Two lenses, 50.8 mm across, sit in a 51.1 mm bore and must be held 62.4 mm apart, edge to facing edge. The piece between them also carries a glass plate that reflects a small green light into the beam, which is infrared at 1060 nm.

Datum: the lower lens's upper edge, heights along the bore. The plate is 50 x 35 x 1 mm, centred at height 32 and tilted 45°, with its long side on the slope. It is bonded in with silicone. The light's nose, 8 mm across, enters square to the bore at height 32 and ends 23.5 mm from the axis. The plate must keep facing it.

A spring above the upper lens presses the stack with 10 to 26 N and takes up 0.95 mm of scatter either way. Keep the middle 46 mm clear, and avoid stray reflections. We build five a year.

A plain tube sets the distance, and the slots in it do the rest. Printed in black PA12, it needs no second piece to hold the glass, and the dark wall absorbs stray green light. At 1060 nm only carbon black does: common black dye lets the beam's light through, and the nylon scatters it. So the inside gets a thin coat of matt carbon-black paint before the glass goes in.

The tube is 62.4 mm long, 50.6 mm outside and 46.8 mm inside. It bears on the outer rim of each lens and slides in the bore with 0.25 mm all round. The spring keeps the stack pressed whatever the scatter of a printed length, but the lenses' distance follows that scatter, about 0.3 mm either way. With two lenses of f 125 this changes their joint focal length by under 0.2%, which the scan head's tunable lens makes up.

A slanted slot, 1.3 mm wide and 50.3 mm long, runs through both sides. The plate slides in sideways and its four corners rest in the wall.

The opening for the light is 8.4 mm wide, so the 8 mm nose keeps the tube from turning. Along the bore it is 10 mm long. The nose therefore never carries the stack, and the spring alone seats it.

CAD program (CadQuery, mm):

```python
"""Relay spacer."""

import cadquery as cq

HEAD_HALF = 35
SPLITTER, SPLITTER_Y = (50, 35, 1), 18  # the dichroic plate that brings in the fixation light
LENS_D, LENS_EDGE = 50.8, 8
RELAY_Y = (-22, 48.4)  # seats of the two relay lenses, which image the scanner into the pupil


def make_ring(bore, outside, width):
    """Bearing rings, washers and spacers."""
    return cq.Workplane("XY").circle(outside / 2).circle(bore / 2).extrude(width)


seat = RELAY_Y[0] + LENS_EDGE
length = RELAY_Y[1] - seat
splitter_z = SPLITTER_Y - seat
long, _, thick = (size + 0.3 for size in SPLITTER)

splitter = cq.Workplane(
    cq.Plane(origin=(0, 0, splitter_z), xDir=(1, 0, -1), normal=(1, 0, 1))
).box(long, 2 * LENS_D, thick)

# a slot, so that the spring alone seats the stack
slot = (
    cq.Workplane("YZ", origin=(-HEAD_HALF, 0, splitter_z))
    .rect(8.4, 10)
    .extrude(14)
    .edges("|X")
    .fillet(4.1)
)

result = make_ring(LENS_D - 4, LENS_D - 0.2, length).cut(splitter).cut(slot)
```
